Each side of our keystone jack shows the installer which wire colour goes where. We need the blank that carries this print, two per jack, so 2,000,000 a year.

It sits on a flat, nickel-plated metal wall. Take the front lower corner of the free area as datum. The area is 12.5 mm long, between the edges of two metal flaps that stand 0.25 mm proud of the wall. It is 5.75 mm high, from the top of a removable cover's lip up to the start of a bend. The cover is pushed up to that lower edge and pulled away again by hand, and fingers grip the jack here when it is drawn from its panel. Use is indoors and dry, −10 to 60 °C.

Fingers and a sliding cover will rub at the edges, so the label has to lie below the flaps and clear of the lip. I take adhesive polyester film, 0.1 mm thick, which leaves the flaps 0.15 mm proud as a guard at both ends.

The outline is 11.5 × 4.7 mm, which leaves 0.5 mm all round when it is centred. That much is needed: by hand or with a common applicator, a label lands within about ±0.5 mm. An outline of 12.2 × 5.2 mm would have only 0.15 mm at each end and about 0.27 mm above and below, so an end would often ride up on a flap, where fingers rub it loose.

The corners have a 0.5 mm radius: a square corner is the first to lift, and a steel-rule die cuts a rounded one cleanly. The film is kiss-cut on its backing, so the labels peel off a strip one by one. The same blank serves both sides.

CAD program (CadQuery, mm):

```python
"""Label. The origin is the middle of its adhesive face, 6.25 mm behind and about 2.87 mm above the free area's front lower corner; Z points away from the wall."""

import cadquery as cq

LABEL_L, LABEL_H, LABEL_T, LABEL_R = 11.5, 4.7, 0.1, 0.5

result = (
    cq.Workplane("XY")
    .rect(LABEL_L, LABEL_H)
    .extrude(LABEL_T)
    .edges("|Z")
    .fillet(LABEL_R)
)
```
